- Carries the release hook of a drone launcher on top of its rail. 200 a year, outdoors.
- Datum: the rail's rear end (y forward) and top face (z up), x from the middle, mm.
- Hook: 6 thick, swings on a fixed 8 mm pin at y = 24, z = 20. At rest its belly lies at z = 6.
- The hook pulls forward on the pin with 1,300 N.
- A coil spring, 8 outside and 26 long as fitted, pushes the hook up at y = -2. Its upper end is at z = 28.
- A 6 mm safety pin is pushed in from the right at y = -14, z = 22.8.
- The carriage's catch roller, 24 mm across and centred at z = 20, must stop with its centre at y = 71 when pushed back.
- Four M6 cap screws at x = ±17, y = 20 and 50 hold it to threads under the rail's top wall.

The pin, the spring and the stop must keep their places relative to each other, so I mill them into one block, 46 x 81 x 30 mm. A bent channel would put its bend radii just where the hook needs a narrow square slot.

Two ears, each 6.7 mm thick, leave a 6.6 mm slot for the hook. At 1,300 N the pin bears on them with 1,300 / (2 × 8 × 6.7) = 12 MPa. Its hole is 0.03 mm under size and holds it by a press fit.

The pull acts 20 mm above the rail and tries to tip the block over its front edge. The two rear screws see about 320 N each, little for M6. The base is 6 mm thick, and its top is the hook's rest.

The front face ends at y = 59, where the roller meets it. The block overhangs the rail's end by 22 mm, to carry the safety pin and an 8.6 mm spring pocket with a 2 mm floor.

The model, in OpenSCAD:

```openscad
/*
Latch bracket.

The solid's origin lies on the rail's top face under the block's middle, 18.5 mm ahead of the rail's rear end.
RAIL_TOP, CATCH_BAR, LATCH_Y and LATCH_BOLT_Y count from another origin: there the rail's rear end is y = -196, and its top face z = -256.
LATCH_SPRING_AT and SAFETY_AT count from the hook's pin.
*/

$fn = 96;
eps = 0.01;

SIDES = [1, -1];  // right, left
M6_HOLE = 6.6;
PRESS = 0.03;  // a pressed pin's hole is so much smaller
RAIL_TOP = -256;
CATCH_BAR = [-125, -236];
CATCH_D = 24;
LATCH_Y = -172;
LATCH_BASE = [46, 81, 6];
LATCH_EARS = [20, 30];
LATCH_BOLTS = [34, 30];
LATCH_BOLT_Y = -161;
LATCH_PIN = 8;
LATCH_SLOT = 6.6;
LATCH_SPRING_AT = [-26, 8];
LATCH_POCKET = 8.6;
SPRING_FLOOR = 2;
SAFETY_AT = [-38, 2.8];
SAFETY_D = 6;

LATCH_BASE_Y = CATCH_BAR[0] - CATCH_D / 2 - LATCH_BASE[1] / 2;
LATCH_SCREWS = [
    for (j = SIDES, i = SIDES)
        [i * LATCH_BOLTS[0] / 2, LATCH_BOLT_Y + j * LATCH_BOLTS[1] / 2]
];
SAFETY = [LATCH_Y + SAFETY_AT[0], CATCH_BAR[1] + SAFETY_AT[1]];

width = LATCH_BASE[0];
length = LATCH_BASE[1];
base = LATCH_BASE[2];
ears = LATCH_EARS[0];
high = LATCH_EARS[1];

// Box centred in x and y, standing on z = 0.
module block(x, y, z) {
    translate([-x / 2, -y / 2, 0])
        cube([x, y, z]);
}

// Bore across the ears, at [y, z].
module cross_hole(at, d) {
    translate([0, at[0] - LATCH_BASE_Y, at[1] - RAIL_TOP])
        rotate([0, 90, 0])
            cylinder(d = d, h = width, center = true);
}

module bracket() {
    difference() {
        union() {
            block(width, length, base);
            block(ears, length, high);
        }

        translate([0, 0, base])
            block(LATCH_SLOT, length + 2 * eps, high);

        for (p = LATCH_SCREWS)
            translate([p[0], p[1] - LATCH_BASE_Y, -eps])
                cylinder(d = M6_HOLE, h = base + 2 * eps);

        translate([0, LATCH_Y + LATCH_SPRING_AT[0] - LATCH_BASE_Y, SPRING_FLOOR])
            cylinder(d = LATCH_POCKET, h = high);

        cross_hole([LATCH_Y, CATCH_BAR[1]], LATCH_PIN - PRESS);
        cross_hole(SAFETY, SAFETY_D + 0.1);
    }
}

bracket();
```
